This is the open tub of a bench box for wet microscope slides. Datum: underside of the floor at its rear edge; x forward, z up.

- A slide tray stands inside on low feet. Its rim, 26.5 mm above the tub's floor, measures 225.7 x 72.2 mm and needs 0.3 to 1 mm of play a side. Run-off collects below.
- The lid's seat line falls 7.5° forwards from z 65.5 over the datum; it must bear near x 238. Its skirt is 79 mm wide inside at the rear and reaches x 238.5.
- The lid turns in 7.8 mm holes at x 14.5, z 48.5. The ears' inner faces are 79.3 mm apart and may spring out about 1 mm for fitting by hand.
- The open lid stops on the tub's back and loads each pivot with 68 N rearwards.
- Underneath, the tub sits inside four corner lugs, 226.6 x 71.6 mm inside, 1.2 mm high, centred at x 114.5. Between them, at x 120, stands the lid's gate stub, 7.5 mm across and also 1.2 mm high.
- Water and 70% ethanol. 30,000 a year.

The tub needs a closed floor, a sloping rim and two pivots. At 30,000 a year I mould it in ABS, parted along the rim.

Walls draft 0.6° outside and 1° inside at the sides and rear, so they grow from 2 mm at the highest rim to 2.45 mm at the floor. The front wall stops near x 231, so a flange carries the rim on to x 238 as the lid's seat. Its 6 mm lip is open below and at the ends, and needs no slide.

The pivots are 7.5 mm pins, 81.6 mm over their ends, so each enters its ear by 1.1 mm. Bearing pressure is 68 / (7.5 x 1.1), about 8 MPa. A 4.7 mm bore prevents a sink mark in the wall, and a 9 mm shoulder stiffens the root and centres the lid. The top slopes to spread the ear; the loaded front stays whole. Side slides form both pins.

Four L-shaped feet span 226 x 71 mm, leaving 0.3 mm a side. At 1.8 mm high they clear the lugs' tops.

The part in FreeCAD (millimetres):

```python
"""Base."""

import FreeCAD as App
import Part
from FreeCAD import Vector
from math import radians, tan

WALL = 2
DRAFT = 0.6
TAPER = tan(radians(DRAFT))
CORNER_R = 2
EDGE_R, INNER_R = 0.8, 0.5
PLAY = 0.3  # a side at the skirt and the feet, on the diameter at the pins
PAD_DRAFT = 3  # on the feet
LENGTH, WIDTH = 230, 77  # at the floor
FRONT_DRAFT, CORE_DRAFT = 2, 1
RIM_Z, RIM_SLOPE = 65.5, 7.5  # the rim falls from the rear wall to the flange
FLANGE_X, LIP_DEPTH, LIP_TAPER = 238, 6, 0.1
PIVOT_X, PIVOT_Z = 14.5, 48.5
PIN_D, PIN_BORE = 7.5, 4.7
PIN_END = 40.8  # from the middle
SHOULDER_D, SHOULDER_END = 9, 39.45  # stiffens the pin's root and centres the lid
PIN_RAMP = 30  # lead-in on the top of each pin; its front, which takes the load of the open stop, is whole
FOOT_H = 1.8  # higher than the lugs and the gate of a lid below, so that a stack bears on its corners only
LUG_X = 114.5
LUG_SPAN = (229, 74)
LUG_LEG = 9.5
LUG_W = 1.2
SKIRT_IN = WIDTH / 2 + RIM_Z * TAPER + PLAY  # half the width inside the skirt, at the rim's rear end
BLANK_H = 100  # drafted blanks are drawn so high and cut to shape


def rim(x, above=0):
    """The point of the base's sloping rim at x, or one so far above it."""
    return x, RIM_Z - x * tan(radians(RIM_SLOPE)) + above


def across(points):
    """A side view, given as (x, z) points, extruded to both sides of the middle."""
    corners = [Vector(x, -WIDTH, z) for x, z in points]
    return Part.Face(Part.makePolygon(corners + corners[:1])).extrude(Vector(0, 2 * WIDTH, 0))


def under_rim():
    """All that lies under the rim."""
    rear, front = rim(-LENGTH / 4), rim(LENGTH * 5 / 4)
    return across([(rear[0], -BLANK_H), (front[0], -BLANK_H), front, rear])


def blank(rear, front, half_width, bottom, angle):
    """A drafted block that starts at the height bottom; its other sizes are those at z = 0."""
    top = bottom + BLANK_H
    side, nose = tan(radians(angle)), tan(radians(FRONT_DRAFT))
    wedge = Part.makeWedge(
        rear - bottom * side, bottom, -half_width - bottom * side,
        -half_width - top * side, rear - top * side,
        front + bottom * nose, top, half_width + bottom * side,
        half_width + top * side, front + top * nose)
    return wedge.rotated(Vector(0, 0, 0), Vector(1, 0, 0), 90)


def tub(inset, angle):
    """The outside of the base, or with an inset the room in it; the side and rear walls thin to that thickness at the rim's highest point."""
    root = inset + RIM_Z * (tan(radians(angle)) - TAPER)
    body = blank(root, LENGTH - inset, WIDTH / 2 - root, inset, angle)
    upright = [e for e in body.Edges if abs(e.CenterOfMass.z - inset - BLANK_H / 2) < 1]
    body = body.makeFillet(EDGE_R if inset else CORNER_R, upright)
    floor = [e for e in body.Edges if e.CenterOfMass.z < inset + 0.01]
    return body.makeFillet(INNER_R if inset else EDGE_R, floor)


def corner_ribs(length, width, height):
    """Four L-shaped ribs on z = 0, as lugs or feet."""
    ribs = []
    for sx in (-1, 1):
        for sy in (-1, 1):
            wires = []
            for z in (0, height):
                inset = abs(z) * tan(radians(PAD_DRAFT))
                x, y = length / 2 - inset, width / 2 - inset
                leg, w = LUG_LEG - 2 * inset, LUG_W - 2 * inset
                outline = [(x, y), (x - leg, y), (x - leg, y - w), (x - w, y - w), (x - w, y - leg), (x, y - leg), (x, y)]
                wires.append(Part.makePolygon([Vector(LUG_X + sx * px, sy * py, z) for px, py in outline]))
            ribs.append(Part.makeLoft(wires, True, True))
    return ribs


lip_z = rim(FLANGE_X, -LIP_DEPTH)[1]
# Flange and its turned-down lip, open at the ends
flange = across([rim(LENGTH - WALL), rim(LENGTH - WALL, -WALL), rim(FLANGE_X - WALL, -WALL), (FLANGE_X - WALL + LIP_TAPER, lip_z),
                 (FLANGE_X - LIP_TAPER, lip_z), rim(FLANGE_X)])
flange = flange.common(blank(0, 2 * LENGTH, WIDTH / 2, 0, DRAFT)).Solids[0]
flange = flange.makeFillet(EDGE_R, [e for e in flange.Edges
                                    if e.CenterOfMass.x > FLANGE_X - LIP_TAPER and e.BoundBox.YLength < 1])
x, z = rim(FLANGE_X - WALL, -WALL)
flange = flange.makeFillet(INNER_R, [e for e in flange.Edges
                                     if e.CenterOfMass.distanceToPoint(Vector(x, 0, z)) < 0.01])

# Hollow pivot pin, whose sloping top spreads the lid's ear
root, outward = Vector(PIVOT_X, -WIDTH / 2, PIVOT_Z), Vector(0, -1, 0)
shoulder = Part.makeCylinder(SHOULDER_D / 2, SHOULDER_END - WIDTH / 2, root, outward)
pin = Part.makeCylinder(PIN_D / 2, PIN_END - WIDTH / 2, root, outward).fuse(shoulder).removeSplitter()
pin = pin.cut(Part.makeCylinder(PIN_BORE / 2, PIN_END - WIDTH / 2, root, outward))
ramp = Vector(PIVOT_X, PLAY - SKIRT_IN, PIVOT_Z + PIN_D / 2)
above_ramp = Part.makeBox(20, 20, 20, ramp - Vector(10, 20, 10))
pin = pin.cut(above_ramp.rotated(ramp, Vector(1, 0, 0), -PIN_RAMP))

base = tub(0, DRAFT).common(under_rim())
base = base.fuse(flange).removeSplitter()
base = base.cut(tub(WALL, CORE_DRAFT))
# Feet that nest in the lugs of a lid below
feet = corner_ribs(*(span - 2 * (LUG_W + PLAY) for span in LUG_SPAN), -FOOT_H)
base = base.multiFuse([pin, pin.mirror(Vector(0, 0, 0), Vector(0, 1, 0))] + feet).removeSplitter()

result = base
Part.show(result)
```
